Main structure of a 65 kg underwater crawler, in sea water; 5 a year. Everything hangs from it or stands on it, at one level. Keep it light. Positions in mm from a point on the centre line, x forward:
- Steering drive at x −190: collar 117.84 across, for a 118 seat, six M5 on a 128 circle at ±15°, ±75°, ±135°; peak torque 218 N·m.
- Two roll bearers below, x 80 and 160: M8 at y 0, ±32; 5 mm pins at y ±16, placed within 0.02.
- Two rails below, 30 wide, y ±116: M6 at x −135, −105, −35.
- Four posts above at (±123, ±124), M6 from below.
- Pod feet, M5: x −132 and 12, y ±66.
- Jet hanger, M6: x 137.5, y −92, −109, −126, −143.
- Cable post, M6: y 144, x 75, 93, 111.
- Steering stop, M8: x −103.7, y 0, ±50.
- Anodes, M6 threads: x 128, y ±22, ±62.

All the interfaces lie in one plane, so a flat plate does the job. I cut its outline and windows by laser from 10 mm 6061-T6, which resists sea water once anodised and keeps the weight near 2.1 kg. Anodising insulates, so the anodes' seats and one face of each screwed joint are left bare; otherwise the anodes would protect nothing. The bare faces are bedded in jointing paste, which keeps the sea water out of the joints. The outline is 196 wide along the spine and grows to 304 only where rails, posts, hanger and cable post need screws. Four windows take out another 0.5 kg.

The 118 hole centres the steering drive. The collar has only 0.16 play in it, and a laser cut in 10 mm plate can stray by 0.2 and tapers, so the laser leaves this hole 2 mm small and it is milled to 118 +0.05/0. The screw holes are drilled in the same setting, as the six round the collar leave a wall of only 2.25 mm. Its six screws share the peak torque at 218 / (6 × 0.064) = 570 N each, which is little for M5.

The post screws are countersunk from below, because the rear two sit right over the rails and a raised head would hold the rails off.

A laser can't place the pins to 0.02. Their four holes are reamed together, so the two bearers line up with each other; their distance from the steering drive matters less.

The part in CadQuery (millimetres):

```python
"""Deck."""

from math import cos, radians, sin

import cadquery as cq

CLEAR = {3: 3.4, 4: 4.5, 5: 5.5, 6: 6.6, 8: 9, 10: 11}
SUNK_HEAD = 2.24
DOWEL_D = 5  # ISO 2338
REAR_X = -190
STEER_LIMIT = 32
SWEEP_X = 163
SHOULDER_Z = -18
STEER_COLLAR_D, STEER_FOOT_PCD = 118, 128
STEER_SCREW_ANGLES = (15, 75, 135, 225, 285, 345)
STEER_PEG = (28, 84)
STEER_STOP_THICK, STEER_STOP_SCREW_Y = 20, (-50, 0, 50)
RAIL_Y = 116
DECK_THICK = 10
DECK_BACK = -256
DECK_FRONT = 169
DECK_SPINE = 98
DECK_WING = 152
DECK_WINGS = ((-145, -95), (-55, DECK_FRONT))
DECK_RAIL_X = (-135, -105, -35)
DECK_WINDOWS = ((-45, 0, 70, 130), (35, 0, 60, 90), (92, -88, 40, 56), (92, 88, 40, 56))  # middle and size
BEARER_X = (70, 150)
BEARER_THICK = 20
BEARER_SCREW_Y = (-32, 0, 32)
BEARER_DOWEL_Y = (-16, 16)  # dowel pins; they line up the two roll bearers and set the distance between them
STOP_SLEEVE_D = 16
ANODE_PITCH = 40
ANODE_X = 128
ANODE_Y = (-42, 42)
TETHER_POST_X, TETHER_POST_Y, TETHER_POST_THICK = 93, 150, 12
TETHER_POST_SCREW_X = (-18, 0, 18)
CONTROL_X = -96
CONTROL_FEET = [(x, y) for x in (-36, 108) for y in (-66, 66)]
RING_Y = 162
RING_BAND = 44
RING_ROW = RING_BAND / 2 - 6
RING_SIDE_X = (63, 123, 180)
POST_X = RING_SIDE_X[1]
HANGER_THICK, HANGER_SCREW_Y = 15, (-143, -126, -109, -92)


def polar(r, angle):
    return r * cos(radians(angle)), r * sin(radians(angle))


def grid(x_pitch, y_pitch):
    return [(i * x_pitch / 2, j * y_pitch / 2) for i in (-1, 1) for j in (-1, 1)]


RING_MIDDLE = RING_Y - RING_BAND / 2
POSTS = grid(2 * POST_X, 2 * (RING_MIDDLE - RING_ROW))
RAIL_SCREWS = [(x, y) for y in (-RAIL_Y, RAIL_Y) for x in DECK_RAIL_X]
HANGER_X = SWEEP_X + SHOULDER_Z  # its face on the drive's shoulder
HANGER_SCREWS = [(HANGER_X - HANGER_THICK / 2, y) for y in HANGER_SCREW_Y]
STEER_STOP_X = REAR_X + STEER_PEG[0] * cos(radians(STEER_LIMIT)) + STEER_PEG[1] * sin(radians(STEER_LIMIT)) + STOP_SLEEVE_D / 2
STEER_STOP_SCREWS = [(STEER_STOP_X + STEER_STOP_THICK / 2, y) for y in STEER_STOP_SCREW_Y]
STEER_SCREWS = [(REAR_X + x, y) for x, y in (polar(STEER_FOOT_PCD / 2, a) for a in STEER_SCREW_ANGLES)]
FEET = [(CONTROL_X + x, y) for x, y in CONTROL_FEET]
ANODE_SCREWS = [(ANODE_X, y + side * ANODE_PITCH / 2) for y in ANODE_Y for side in (-1, 1)]
TETHER_SCREWS = [(TETHER_POST_X + x, TETHER_POST_Y - TETHER_POST_THICK / 2) for x in TETHER_POST_SCREW_X]
BEARER_SCREWS, BEARER_DOWELS = ([(x + BEARER_THICK / 2, y) for x in BEARER_X for y in row] for row in (BEARER_SCREW_Y, BEARER_DOWEL_Y))

(a, b), (c, d) = DECK_WINGS
side = [(DECK_BACK, 40, 10), (REAR_X - 10, DECK_SPINE, 20), (a, DECK_SPINE, 6), (a, DECK_WING, 6), (b, DECK_WING, 6), (b, DECK_SPINE, 6),
        (c, DECK_SPINE, 6), (c, DECK_WING, 6), (d, DECK_WING, 6)]
corners = side + [(x, -y, r) for x, y, r in reversed(side)]

deck = cq.Workplane("XY").polyline([(x, y) for x, y, r in corners]).close().extrude(DECK_THICK)
for x, y, r in corners:
    deck = deck.edges(cq.selectors.NearestToPointSelector((x, y, DECK_THICK / 2))).fillet(r)

for x, y, long, wide in DECK_WINDOWS:
    window = cq.Workplane("XY").moveTo(x, y).rect(long, wide).extrude(DECK_THICK).edges("|Z").fillet(15)
    deck = deck.cut(window)

deck = deck.faces(">Z").workplane(origin=(0, 0, 0))
for d, points in ((STEER_COLLAR_D, [(REAR_X, 0)]),
                  (CLEAR[5], STEER_SCREWS + FEET), (6, ANODE_SCREWS), (CLEAR[6], RAIL_SCREWS + HANGER_SCREWS + TETHER_SCREWS),
                  (CLEAR[8], STEER_STOP_SCREWS + BEARER_SCREWS), (DOWEL_D, BEARER_DOWELS)):
    deck = deck.pushPoints(points).hole(d)

deck = deck.faces("<Z").workplane(origin=(0, 0, 0)).pushPoints(POSTS).cskHole(CLEAR[6], SUNK_HEAD * 6, 90)

result = deck
```
